This is the rear wall of a welded box beam, 2650 mm long, that houses a chain lift's drive; floor and roof plates leave 138 mm between them. Positions are from the wall's centre, along/up. Idler axles of 20 mm pass through at ±711.8/−14 and ±1121.8/+17, with up to 1.5 kN each. Gear pins of 20 mm stand at ±42.5/+7 and take 3.6 kN each, 23 mm inside the wall. At +127.5/+7 comes a bearing cup with a 49.7 mm spigot, three M5 screws and two opposite 4 mm dowels on a 61 mm circle. At −127.5/+7 comes a reducer with a 130 mm square flange, an 80 mm pilot, four M8 screws on a 104 mm square, and 6 mm dowels at ±(55, 28) from its axis. An M10 grease nozzle enters at 0/+35. Axles and bearings must align with the opposite wall. Thirty are needed a year.

The wall is a plain strip of S235, 2650 x 138 x 8 mm, laser-cut with its holes. Eight millimetres is enough for the axles: 1540 N on 20 x 8 mm is 9.6 MPa. It also gives the M8 threads a full diameter of depth.

The gear pins are harder on it, because 3.6 kN at 23 mm is 83 N m. The pins should therefore be clamped against the wall by a collar, and their holes only locate them.

Welding pulls a long plate out of line. The 20.02 mm seats and the dowel holes are therefore reamed afterwards from one jig, together with the opposite wall. The seats have a 0.5 mm lead-in on the inside, where the gear pins enter.

The large openings do not locate anything. The cup's is 50 mm for a 49.7 spigot and the reducer's is 82 mm for an 80 pilot, so the reamed dowels decide where both units sit.

The reducer's flange reaches 72 mm above the wall's centre, and the wall ends at 69 mm. The flange therefore lies 3 mm over the seam with the roof plate. Any weld bead there would tilt the reducer, so after welding the seam and the roof's edge are ground flush with the wall for 150 mm, 10 mm past the flange at each end. Grinding leaves only the weld's root there, but that is less than 6% of the seam, and the rest keeps its full bead.

CAD program (FreeCAD, mm):

```python
"""Top beam back."""

import math
import FreeCAD as App
import Part
from FreeCAD import Vector

FLOOR_PLATE = dict(t=20)
FOOT = dict(t=20)
COLUMN = dict(y=1160, z=FLOOR_PLATE["t"] + FOOT["t"], l=2795)
TOP_BEAM = dict(l=2650, h=150, t=6, side=8, z=COLUMN["z"] + COLUMN["l"])
TOP_MID = TOP_BEAM["z"] + TOP_BEAM["h"] / 2
CHAIN_10B = dict(p=15.875)  # ISO 606
SMALL_SPROCKET = dict(chain=CHAIN_10B, n=15)
SMALL_SPROCKET["r"] = SMALL_SPROCKET["chain"]["p"] / 2 / math.sin(math.pi / SMALL_SPROCKET["n"])
FALL_Y = 750
FALL_IDLER = dict(y=FALL_Y - SMALL_SPROCKET["r"], z=2896)
WEIGHT_IDLER = dict(y=COLUMN["y"] - SMALL_SPROCKET["r"], z=2927)  # its strand passes 17 above the one on the fall idler
GEAR = dict(m=2.5, n=34)
GEAR_STEP = GEAR["m"] * GEAR["n"]
LIFT_SHAFT = dict(y=1.5 * GEAR_STEP, z=2917)
BEARING_CUP = dict(d=50, pcd=61)
LUBRICATOR = dict(m=10, z=2945)
AXLE = dict(seat=20.02)
LIFT_DRIVE = dict(dx=104, pilot=80)
DOWEL = dict(tight=5.98, spots=((-55, -28), (55, 28)))  # two locate the lift reducer in line with its shaft's bearing
CUP_DOWEL = dict(tight=3.98)  # two locate each bearing cup
LEAD_IN = 0.5


def grid(dx, dy, x=0, y=0):
    """The corners of a rectangle about (x, y); a pair if one side is 0."""
    return sorted({(x + i * dx / 2, y + j * dy / 2) for i in (-1, 1) for j in (-1, 1)})


def ring(d, count, start=90):
    return [(d / 2 * math.cos(a), d / 2 * math.sin(a)) for a in (math.radians(start + 360 * k / count) for k in range(count))]


CUP_DOWELS = grid(BEARING_CUP["pcd"], 0)


def holes(shape, face, points, d, depth):
    tools = [Part.makeCylinder(d / 2, depth, face + Vector(x, y, -depth)) for x, y in points]
    return shape.cut(tools)


def seats(shape, face, points, d, depth):
    """Bores for a fit, with a lead-in."""
    shape = holes(shape, face, points, d, depth)
    tools = [Part.makeCone(d / 2, d / 2 + LEAD_IN, LEAD_IN, face + Vector(x, y, -LEAD_IN)) for x, y in points]
    return shape.cut(tools)


SIDE_FACE = Vector(0, -TOP_MID, TOP_BEAM["side"])
SHAFT_FACE = SIDE_FACE + Vector(LIFT_SHAFT["y"], LIFT_SHAFT["z"], 0)
DRIVE_FACE = SIDE_FACE + Vector(-LIFT_SHAFT["y"], LIFT_SHAFT["z"], 0)
AXLE_SEATS = [(s * idler["y"], idler["z"]) for s in (-1, 1) for idler in (FALL_IDLER, WEIGHT_IDLER)]

width = TOP_BEAM["h"] - 2 * TOP_BEAM["t"]
side = Part.makeBox(TOP_BEAM["l"], width, TOP_BEAM["side"], Vector(-TOP_BEAM["l"] / 2, -width / 2, 0))
side = seats(side, SIDE_FACE, AXLE_SEATS + grid(GEAR_STEP, 0, y=LIFT_SHAFT["z"]), AXLE["seat"], TOP_BEAM["side"])
side = holes(side, SHAFT_FACE, [(0, 0)], BEARING_CUP["d"], TOP_BEAM["side"])
side = holes(side, SHAFT_FACE, ring(BEARING_CUP["pcd"], 3), 5, TOP_BEAM["side"])
side = holes(side, SHAFT_FACE, CUP_DOWELS, CUP_DOWEL["tight"], TOP_BEAM["side"])
# The reducer's flange overlaps the roof's seam, which is ground flush there after welding.
side = holes(side, DRIVE_FACE, [(0, 0)], LIFT_DRIVE["pilot"] + 2, TOP_BEAM["side"])
side = holes(side, DRIVE_FACE, DOWEL["spots"], DOWEL["tight"], TOP_BEAM["side"])
side = holes(side, SIDE_FACE, [(0, LUBRICATOR["z"])], LUBRICATOR["m"], TOP_BEAM["side"])
side = holes(side, DRIVE_FACE, grid(LIFT_DRIVE["dx"], LIFT_DRIVE["dx"]), 8, TOP_BEAM["side"])

result = side
Part.show(result)
```
